Inside a robot's forearm, a 17 mm cable tube 142 mm long must be held at one end and turn with the forearm without touching a reducer's 19 mm bore around it. The forearm's 9 mm bulkhead has a 30 mm hole on the axis, a faced land of 50 mm diameter round it, and eight M3 screws on a 40 mm circle that clamp it to the reducer and can hold this piece as well. Only the pull and twist of the cables load it; 250 are needed a year.

The tube has 1 mm of room all round in the reducer, and it is held at one end only, so alignment matters more than strength. I make a flanged ring, turned from 6061 bar, and bond the tube into it in a jig.

The bore is 17.2 mm, which leaves a 0.1 mm film of adhesive all round, and it is 8 mm long to give the bond its area. It can't align the tube: 0.2 mm of play over 8 mm would let the far end, 134 mm further on, lean by more than 3 mm. So the jig must hold that end true to 0.2 mm until the adhesive has set. A 29.7 mm spigot reaches 5 mm into the bulkhead's hole. The flange is 48 mm across, inside the faced land, and 3 mm thick. Eight 3.4 mm holes put it under the screws that are there already, so it needs none of its own.

The part in CadQuery (millimetres):

```python
"""Axis 4 tube ring."""

import cadquery as cq

LEAD = 0.5
CLEAR = {3: 3.4, 4: 4.5, 5: 5.5, 6: 6.6, 8: 9}

REDUCER_4_OUT_PCD, REDUCER_4_OUT_COUNT = 40, 8
BULKHEAD_HOLE = 30
BULKHEAD_FACED = 50
TUBE_4 = 17

RING_THICK, GLUE_GAP = 3, 0.2  # a cable tube is bonded to its ring in a jig, true to 0.2 at its far end
SPIGOT = 5

spigot = (
    cq.Workplane("XY")
    .circle((BULKHEAD_HOLE - 0.3) / 2)
    .extrude(-SPIGOT)
    .faces("<Z")
    .edges()
    .chamfer(LEAD)
)

result = (
    cq.Workplane("XY")
    .circle((BULKHEAD_FACED - 2) / 2)
    .extrude(RING_THICK)
    .edges("%CIRCLE")
    .chamfer(LEAD)
    .union(spigot)
    # the tube's bore
    .faces(">Z")
    .workplane()
    .hole(TUBE_4 + GLUE_GAP)
    .edges("%CIRCLE")
    .edges(cq.selectors.RadiusNthSelector(0))
    .chamfer(LEAD)
    # screws into the reducer's output
    .faces(">Z")
    .workplane()
    .polarArray(REDUCER_4_OUT_PCD / 2, 0, 360, REDUCER_4_OUT_COUNT)
    .hole(CLEAR[3])
)
```
